A clear pane, 5 mm thick, closes the viewing window of an acid cabinet's sample-box door from behind, and this part seals the two against water spray and acid fumes without narrowing the view. From the window's middle, the opening is 110 x 230 mm and the pane 146 x 266 mm, both with 10 mm corners; six tapping screws, 2.9 x 13 mm, pass through the pane at x = ±64 and y = -124, 0 and 124 into holes 8 mm deep in the door. Temperatures run from 5 to 40 °C, and the yearly need is 60.

Pane and door are both flat, so a flat ring between them is enough. I cut it by laser from 2 mm closed-cell foam, in one piece with no joints.

Its outline follows the pane and its opening the window, which gives a sealing band 18 mm wide. The six 3.5 mm screw holes run along the middle of that band, with 7.25 mm of foam on either side. The screws thus hold the ring in place, and it needs neither groove nor glue.

Screwed down to 1.3 mm, the foam is squeezed by 35% and takes up small unevenness. The thickness also decides how far the screws hold: 13 - 5 - 1.3 = 6.7 mm in the door. Foam of 4 mm, squeezed alike, would leave only 5.4 mm.

CAD program (CadQuery, mm):

```python
"""Window gasket. The origin is the door's middle, on its back face: the window's middle lies at y = 10, and the foam runs from z = 0 to -2, toward the pane."""

import cadquery as cq

WINDOW_W, WINDOW_H, WINDOW_R, WINDOW_UP = 110, 230, 10, 10
PANE_LAP = 18
PANE_SEAL_T = 2
PANE_HOLE = 3.5
PANE_SCREWS = [(sx * (WINDOW_W + PANE_LAP) / 2, WINDOW_UP + k * (WINDOW_H + PANE_LAP) / 2) for sx in (-1, 1) for k in (-1, 0, 1)]


def slab(w, h, start, end, at=(0, 0), r=0):
    """Rectangular pad or pocket with corner radius r."""
    body = cq.Workplane("XY", origin=(*at, start)).box(w, h, end - start, centered=(True, True, False))
    return body.edges("|Z").fillet(r) if r else body


def window_sheet(thickness):
    sheet = slab(WINDOW_W + 2 * PANE_LAP, WINDOW_H + 2 * PANE_LAP, -thickness, 0, (0, WINDOW_UP), WINDOW_R)
    screws = (
        cq.Workplane("XY", origin=(0, 0, -thickness))
        .pushPoints(PANE_SCREWS)
        .circle(PANE_HOLE / 2)
        .extrude(thickness)
    )
    return sheet.cut(screws)


seal = window_sheet(PANE_SEAL_T).cut(
    slab(WINDOW_W, WINDOW_H, -PANE_SEAL_T, 0, (0, WINDOW_UP), WINDOW_R)
)

result = seal
```
